Inside a gearbox, two 1.5 mm wires cross beneath a turning gear. This part keeps them down. Positions are from the output shaft's axis, x toward the motor.

- The wires lie in a channel 1.7 mm deep, from x 0 to x 26, between a wall at y -15.5 and the bosses. From x 5.5 on, a 1.8 mm rib at y -11.3, level with the bosses, closes its inner side and carries the plate too.
- Seats level with the channel's top: a 20 mm bearing boss on the axis, a 5.8 mm boss tapped M3 at (5.5, -9.5), and a 7 mm boss round a 3 mm gear pin at (18.55, -3.61).
- The gear on that pin runs on a 6 mm shim, whose seat must lie 0.5 mm above the bosses. The gear's face is 1 mm above them.
- A 12 mm spacer turns on the axis.
- Grease all round; the only load is the wires' spring.
- It must come off with a screwdriver. 50,000 a year.

With 1 mm between the bosses and the gear, only thin sheet will do. I take 0.5 mm galvanised steel: it fills the shim's seat height exactly and leaves 0.5 mm under the gear. A moulded cover this thin would bend up into the teeth more easily.

The main strip is 27.5 x 9 mm and stops 0.2 mm short of the wall. A 7 mm square tab reaches over the gear pin's boss and lies under the shim, so the pin and one M3 screw hold the plate without a second screw. Both holes are 3.4 mm.

An R8 arc clears the turning spacer by 2 mm. The other corners are rounded by 0.8 mm, and the burr is tumbled off, because the wires' insulation touches this part. It is flat, so a compound die cuts holes and outline in one stroke.

CAD program (OpenSCAD, mm):

```openscad
// Wire plate. It roofs the wires' channel under the gear. x and y are the brief's; z is 0 on the gear's side and points down to the bosses.

$fn = 96;

pin_boss_d = 7;
beam_y = 15.7;
plate_t = 0.5;
plate_from = -1;
plate_to = 26.5;
plate_w = 9;
plate_play = 0.4;
plate_screw = [5.5, -9.5];
bearing_d = 16;
gear_module = 0.7;
pinion_teeth = 12;
output_teeth = 42;
second_pin_angle = -11;  // about the output shaft's axis, from x
third_mesh = gear_module * (pinion_teeth + output_teeth) / 2;
motor_screw_hole = 3.4;
corner_r = 0.8;
eps = 0.01;

function polar(radius, degrees, centre = [0, 0]) =
    centre + radius * [cos(degrees), sin(degrees)];

second_pin = polar(third_mesh, second_pin_angle);

// Rounds the inner corners, then the outer ones.
module round_corners(r) {
    offset(r = r) offset(delta = -r)
        offset(r = -r) offset(delta = r)
            children();
}

module wire_plate_outline() {
    round_corners(corner_r)
        difference() {
            union() {
                translate([plate_from, plate_play - beam_y])
                    square([plate_to - plate_from, plate_w]);
                translate(second_pin)  // a tab lies under the gear's shim
                    square(pin_boss_d, center = true);
            }
            circle(d = bearing_d);
        }
}

difference() {
    linear_extrude(plate_t)
        wire_plate_outline();
    for (p = [plate_screw, second_pin])
        translate([p.x, p.y, -eps])
            cylinder(d = motor_screw_hole, h = plate_t + 2 * eps);
}
```
